This part carries and drives the single drive wheel of a pallet truck, overhung from an oil-filled gear case. Along the axle from the wheel's middle, the wheel's mounting face is at −14 mm, with a 30 mm centring bore and five M8 screws on a 60 mm circle through a 10 mm web; a seal for a 35 mm shaft lies from 6 to 13, tapered bearings of 30 and 25 mm bore start at 14 and 90 and are 17 and 15 wide, and a crown wheel of 30 mm bore with an 8 mm key lies from 31.5 to 62. A shim fills the 0.5 mm between first bearing and crown wheel, and a loose spacer the 28 mm between crown wheel and second bearing. The wheel brings up to 3.6 kN upward, 2 kN along the floor and 210 Nm; an M8 screw clamps the stack at the far end, and 200 are needed a year.

Everything slides on from the far end, so diameters step down from the wheel: 35 mm under the seal, 30 for the first bearing and crown wheel, 25 for the second bearing. The crown wheel's seat is slightly under 30 so that it slides on.

A flange 79 mm across and 12 thick, in one piece with the shaft, takes the wheel's screws. The wheel comes off without opening the case, and a spigot 8 mm long centres it.

The load acts about 22 mm from the first bearing's middle: √(3.6² + 2²) × 22 = 91 Nm. On 30 mm that is 34 MPa in bending, and 210 Nm adds 40 MPa in shear before the keyway raises it. In the relief groove beside the shoulder, 15 mm from the load, 29.4 mm are left: 25 MPa in bending and 42 in shear, or about 230 together should the notch treble both. 42CrMo4 bar, supplied at 30 HRC, carries this as it comes. Under the seal it is too soft: with grit from the floor the lip would wear a groove and let oil out, and handbooks ask for at least 45 HRC. So the shaft is turned, the keyway is milled, the 35 mm land is induction hardened to 55 HRC, and the seal and bearing seats are ground.

No grinding wheel can reach into a sharp corner, so if the first bearing's seat simply met its shoulder, metal would stay in the corner and the bearing might not sit against the shoulder. A relief groove 2 mm wide and 0.3 deep is therefore turned into the seat there. Its own corner is rounded to 0.3, which stays below the seat, and the bearing still has 15 of its 17 mm to grip.

CAD program (CadQuery, mm):

```python
"""Wheel shaft."""

from math import radians, tan
import cadquery as cq

PLAY = 0.05  # a running fit, taken off the shaft
GRIP = 0.012
WHEEL_FACE = -14
INNER_BEARING = 14
CROWN_X = 31.5
OUTER_BEARING = 90
SET_SHIM = 0.5  # between the first bearing and the crown wheel; picked from 0.2 to 0.8 to set the bevel gears' backlash
KEY = {14: (5, 5, 3), 20: (6, 6, 3.5), 30: (8, 7, 4)}  # DIN 6885 by shaft: width, height, depth in the shaft

AXLE_TAP = 22
AXLE_KEY = (47, 28)
SEAL_LAND, CONE_SEATS, CROWN_SEAT = 35 / 2, ((30 + GRIP) / 2, (25 + GRIP) / 2), (30 - 0.02) / 2  # radii; the crown wheel slides on, and is keyed and clamped
HUB_BORE = 30
RELIEF_W, RELIEF_D = 2, 0.3  # a groove where the first bearing's seat meets its shoulder, for the grinding wheel to run out

# z runs along the axle from the wheel's middle
flange, end, (inner, outer) = WHEEL_FACE + 12, OUTER_BEARING + 14.5, CONE_SEATS
hub = (HUB_BORE - PLAY) / 2

shaft = (
    cq.Workplane("XZ")
    .moveTo(0, WHEEL_FACE - 8)
    .lineTo(hub - 1, WHEEL_FACE - 8)
    .lineTo(hub, WHEEL_FACE - 7)
    .lineTo(hub, WHEEL_FACE)
    .lineTo(39, WHEEL_FACE)
    .lineTo(39.5, WHEEL_FACE + 0.5)
    .lineTo(39.5, flange - 0.5)
    .lineTo(39, flange)
    .lineTo(SEAL_LAND, flange)
    .lineTo(SEAL_LAND, INNER_BEARING - 1)
    .lineTo(SEAL_LAND - 1, INNER_BEARING)
    .lineTo(inner, INNER_BEARING)
    .tangentArcPoint((inner - RELIEF_D, INNER_BEARING + RELIEF_D), relative=False)
    .lineTo(inner - RELIEF_D, INNER_BEARING + RELIEF_W / 2)
    .lineTo(inner, INNER_BEARING + RELIEF_W)
    .lineTo(inner, CROWN_X - SET_SHIM)
    .lineTo(CROWN_SEAT, CROWN_X)
    .lineTo(CROWN_SEAT, OUTER_BEARING - 2)
    .lineTo(CROWN_SEAT - 1, OUTER_BEARING - 1)
    .lineTo(outer, OUTER_BEARING - 1)
    .lineTo(outer, end - 1)
    .lineTo(outer - 1, end)
    .lineTo(0, end)
    .close()
    .revolve(360, (0, 0, 0), (0, 1, 0))
)

# wheel bolts
bolts = (
    cq.Workplane("XY", origin=(0, 0, WHEEL_FACE - 1))
    .polarArray(30, 0, 360, 5)
    .circle(8 / 2)
    .extrude(flange - WHEEL_FACE + 2)
)
shaft = shaft.cut(bolts)

# a drilled hole that ends in the drill's point
tap = (
    cq.Workplane("XZ")
    .polyline([
        (0, end),
        (8 / 2, end),
        (8 / 2, end - AXLE_TAP),
        (0, end - AXLE_TAP - 8 / 2 * tan(radians(20))),
    ])
    .close()
    .revolve(360, (0, 0, 0), (0, 1, 0))
)
shaft = shaft.cut(tap)

# a keyway on the +x side
key_z, key_length = AXLE_KEY
width, _, depth = KEY[30]
key_seat = (
    cq.Workplane("YZ", origin=(30 / 2 - depth, 0, key_z))
    .slot2D(key_length, width, 90)
    .extrude(depth + 1)
)
shaft = shaft.cut(key_seat)

result = shaft
```
